Each folding arm of a drone turns on an upright pin, which goes in from above and must turn with the arm. Measured from the middle of the fixed knuckle, two bronze bushes of 6 mm bore, each 8 mm long, end in flanges at +10 and -10 mm; the arm's upper lug spans 10.3 to 20 mm with a 9 mm bore, and its lower lug -10 to -20 mm with a 6 mm bore. The upper lug has a slot 2.5 mm wide, open at the top with its floor at 16 mm and reaching 9.25 mm to one side, to key the pin. Under the lower lug lie disc springs 1.3 mm high in all, which must pull the joint together with 1 kN, and a thin M5 nut. The arm tips the pin with up to 32 N m, outdoors in rain; 480 are needed a year.

If the pin takes the whole 32 N m, the lugs react it 30 mm apart with 1,070 N each. The nearest bush centre is 9 mm inside the lug's, so the 6 mm shank bends with 9.6 N m, or about 460 MPa. Soft stainless would yield. I turn the pin from 420, harden it to 50 HRC and grind the journals, which also keeps rust and wear low.

The head is 8.98 mm across and fills the upper lug. Its shoulder, at +10 mm, lands on the upper bush's flange. The springs pull the lower lug against the other flange, so there is no end play, and the upper lug keeps its 0.3 mm gap.

The shank is 5.98 mm. Below it a 3.8 mm relief lets the M5 thread run out, and carries the 1 kN at 88 MPa. A 2.1 mm cross hole in the head, at 17.5 mm, takes a 2 mm pin that lies in the slot.

CAD program (CadQuery, mm):

```python
"""Hinge pin."""

import cadquery as cq

KNUCKLE_HALF = 9
LUG_HALF = 20
PIN_BORE, PIN_HEAD_BORE, PIN_PLAY, PIN_CHAMFER, PIN_STUD, PIN_END = 6, 9, 0.02, 0.4, 5, -25.5
PIN_KEY = (2, 12)
PIN_KEY_Z = 17.5
BOND = 0.1

PIN_R, PIN_HEAD_R, PIN_SHOULDER = (PIN_BORE - PIN_PLAY) / 2, (PIN_HEAD_BORE - PIN_PLAY) / 2, KNUCKLE_HALF + 1
PIN_RELIEF = (1.9, -18.5, -LUG_HALF)  # radius, from, to

c, (g, z0, z1), stud = PIN_CHAMFER, PIN_RELIEF, PIN_STUD / 2
head = [(0, LUG_HALF), (PIN_HEAD_R - c, LUG_HALF), (PIN_HEAD_R, LUG_HALF - c), (PIN_HEAD_R, PIN_SHOULDER + c), (PIN_HEAD_R - c / 2, PIN_SHOULDER)]
pin = (
    cq.Workplane("XZ")
    .polyline([*head, (PIN_R, PIN_SHOULDER), (PIN_R, z0 + c), (PIN_R - c, z0), (g, z0), (g, z1), (stud, z1), (stud, PIN_END + c), (stud - c, PIN_END), (0, PIN_END)])
    .close()
    .revolve(360, (0, 0), (0, 1))
)
key_hole = (
    cq.Workplane("YZ", origin=(0, 0, PIN_KEY_Z))
    .circle((PIN_KEY[0] + BOND) / 2)
    .extrude(PIN_HEAD_R + 1, both=True)
)

result = pin.cut(key_hole)
```
